The camera sits in an open-fronted cradle on the drone's gimbal, and one piece across its front must keep it there, also when it looks straight down. The hirer should see as little of it as possible, and the lens must see none.

Work from the lens's axis. The lens barrel is 22 mm across and stands 7 mm proud of the flat front. The cradle has an M2 thread 16.7 mm above the axis and another 32.3 mm below it, both on the vertical through the lens. Their bosses end 0.3 mm behind the camera's front face. The camera weighs 75 g, with its middle 15.1 mm to the side of the axis and 7.8 mm below it; allow for 6 g. The display and buttons, from 19 mm to the side of the axis, stay uncovered. 1,000 a year.

Everything it touches lies in one plane, so a flat laser-cut plate does the job without tooling. I take 5052-H32, 2.5 mm thick, tumbled and anodised black against reflections.

A ring round the barrel, 29 mm outside with a 22.4 mm hole, also keeps the camera from sliding sideways. A strap 7.6 mm wide joins it to the two screw ears, and widens toward the ring. At 2.5 mm the plate stays well below the lens's rim, and so do the screw heads.

Because the bosses stop 0.3 mm short, tightening the M2 screws bends the plate slightly and presses it on the camera. They must not close that gap. They sit 4 mm outside the camera's edges, so closing it would take about 500 N a screw, and 500 x 4 / 4.4 = 455 MPa at the slot in the strap, where 5052-H32 yields at about 190 MPa. Tighten each screw to 0.04 N m above the torque at which it runs in: it then pulls with about 100 N, which makes 91 MPa there, and the ears stay clear of the bosses.

Looking down at 6 g, the camera pulls with 0.075 x 9.81 x 6 = 4.4 N, or 2.2 N a screw. At the 3.4 mm slot in the strap that makes about 5 MPa in bending. The camera's middle lies to one side, which adds some twist, but the load is small for this section.

The model, in build123d:

```python
"""Lens clamp. Lies flat, with the camera's y along x and its z along y, from the lens's axis."""

from build123d import *

PLAY = 0.2  # all round the lens barrel
CLEAR_HOLES = {2: 2.4, 2.5: 2.9, 3: 3.4}
GIMBAL_Z = 48.0
LENS_Y, LENS_Z, LENS_D = 10.4, 55.8, 22.0
CLAMP_REACH, CLAMP_BOSS, CLAMP_THICK, CLAMP_RING = 24.5, 7.0, 2.5, 29.0
CLAMP_SCREWS = [(LENS_Y, GIMBAL_Z + s * CLAMP_REACH) for s in (1, -1)]

ears, ear = [z - LENS_Z for _, z in CLAMP_SCREWS], CLAMP_BOSS / 2 + 0.3
with BuildPart() as clamp:
    with BuildSketch():
        Circle(CLAMP_RING / 2)
        Polygon((-12, -8), (-ear, -22), (ear, -22), (12, -8), align=None)
        with Locations((0, sum(ears) / 2)):
            SlotCenterToCenter(ears[0] - ears[1], 2 * ear, rotation=90)
        Circle(LENS_D / 2 + PLAY, mode=Mode.SUBTRACT)
        with Locations((0, -22)):
            SlotOverall(11, 3.4, rotation=90, mode=Mode.SUBTRACT)
        with Locations(*[(0, z) for z in ears]):
            Circle(CLEAR_HOLES[2] / 2, mode=Mode.SUBTRACT)
    extrude(amount=CLAMP_THICK)

result = clamp.part
```
